- Function: a pair, stacked on and behind a robot's circuit board, forms two rear sensor sockets and carries the rear ball caster. The board should stay visible.
- Coordinates run from the axle's middle, x forward, y left.
- Sockets at (−30, ±36.5) take a module 23.6 square and 6 high, front right corner cut by 5.5. It is put in by hand and may be tilted.
- Caster: M2 screws at (−55, ±7.35). The pair may carry the robot's whole 6.4 N there.
- M3 columns at (−55.5, ±25).
- Ribbon header on the board: 8.9 × 25.4, centred on (−37.5, 0). Keep the board open: ahead of x = −21, within y = ±20.
- Wall tab, 18 × 3, at x = −26.5.
- Motor brackets reach back to x = −13.2.
- Outer edge as the base: 155 disc centred on (13, 0), 140 wide, wheel notch from x = −24 beyond y = ±53.
- A toy-brick hole, 4.8, each side at (−30.5, ±57), on the 8 mm grid of the holes ahead of the wheel.
- Yearly need: 1,000.

The caster gives the only real load. With 6.4 N between columns 50 apart, the bending at its screws is 3.2 × 17.65 = 56 N mm. Behind the header opening about 17.7 mm of width is left beside the screw hole, which gives 27 mm³ a layer. Two layers see about 1 MPa, so 3 mm clear acrylic is ample, and the laser cuts it without tooling.

The plate ends at x = −14, 0.8 behind the motor brackets. The sockets are 25 square with the matching corner cut. That gives 0.7 a side and lets the 24.35 diagonal of a tilted module through.

A 13 × 32 opening clears the ribbon header by 2 mm in x and 3.3 in y. These gaps are too narrow for fingers: the plug is gripped above the header, where it stands out by 8.5 mm. A second opening, from x = −22 forward and to y = ±21, leaves the board open there. The wall's 18.3 × 3.3 slot lies between the two, with 2.85 mm webs on both sides.

The part in OpenSCAD (millimetres):

```openscad
// Rear socket plate.

$fn = 96;

SIDES = [1, -1];  // left, right
SHEET = 3;
M3_CLEAR = 3.4;
M2_CLEAR = 2.4;
TAB_PLAY = 0.3;
BRICK_HOLE = 4.8;  // takes a toy brick's stud or pin; it lies beside the circuit board, which would stop a pin
DISC_X = 13;
DISC_R = 77.5;
DISC_FLAT = 70;
NOTCH_REAR = -24;
NOTCH_FRONT = 26.5;
NOTCH_Y = 53;
CORNER_R = 1.5;
REAR_POST = [-55.5, 25];
SIDE_BRICK_HOLES = [[33.5, 57], [33.5, 65], [41.5, 65], [49.5, 57], [-30.5, 57]];  // on one 8 mm grid; only the last, behind the wheel, is in this plate
BAY_HALF = 21;
BAY_REAR = -22;
REAR_PLATE_FRONT = -14;
HEADER_BAY = [-44, -31, 16];
WALL_TAB_HALF = 9;
REAR_WALL_X = -26.5;
SOCKET_W = 25;
KEY_CUT = 5.5;
SOCKET_R = 0.5;
REAR_SOCKET = [-30, 36.5];
CASTER_SCREWS = 14.7;
REAR_CASTER_X = -55;

// The children at a point and at its mirror image about the centre line.
module both(point) {
    for (s = SIDES)
        translate([point[0], s * point[1]])
            children();
}

// Rounds the outer corners of an outline.
module rounded(r) {
    offset(r = r)
        offset(delta = -r)
            children();
}

// An opening across the centre line.
module window(x0, x1, half) {
    translate([x0, -half])
        square([x1 - x0, 2 * half]);
}

// A module's outline: a square whose front right corner is cut off, so that it fits one way only.
module keyed_square(width, radius) {
    h = width / 2;
    rounded(radius)
        polygon([[-h, -h], [h - KEY_CUT, -h], [h, KEY_CUT - h], [h, h], [-h, h]]);
}

module tab_slot(x, half) {
    window(x - (SHEET + TAB_PLAY) / 2, x + (SHEET + TAB_PLAY) / 2, half + TAB_PLAY / 2);
}

// The round chassis with its side flats and wheel notches.
module chassis_disc() {
    rounded(CORNER_R)
        difference() {
            intersection() {
                translate([DISC_X, 0])
                    circle(r = DISC_R, $fn = 360);
                square([4 * DISC_R, 2 * DISC_FLAT], center = true);
            }
            both([(NOTCH_REAR + NOTCH_FRONT) / 2, DISC_FLAT])
                square([NOTCH_FRONT - NOTCH_REAR, 2 * (DISC_FLAT - NOTCH_Y)], center = true);
        }
}

linear_extrude(height = SHEET)
    difference() {
        intersection() {
            chassis_disc();
            window(-DISC_R, REAR_PLATE_FRONT, DISC_R);
        }
        rounded(CORNER_R) window(BAY_REAR, 0, BAY_HALF);
        rounded(CORNER_R) window(HEADER_BAY[0], HEADER_BAY[1], HEADER_BAY[2]);
        both(REAR_SOCKET) keyed_square(SOCKET_W, SOCKET_R);
        tab_slot(REAR_WALL_X, WALL_TAB_HALF);
        both(SIDE_BRICK_HOLES[len(SIDE_BRICK_HOLES) - 1]) circle(d = BRICK_HOLE);
        both(REAR_POST) circle(d = M3_CLEAR);
        both([REAR_CASTER_X, CASTER_SCREWS / 2]) circle(d = M2_CLEAR);
    }
```
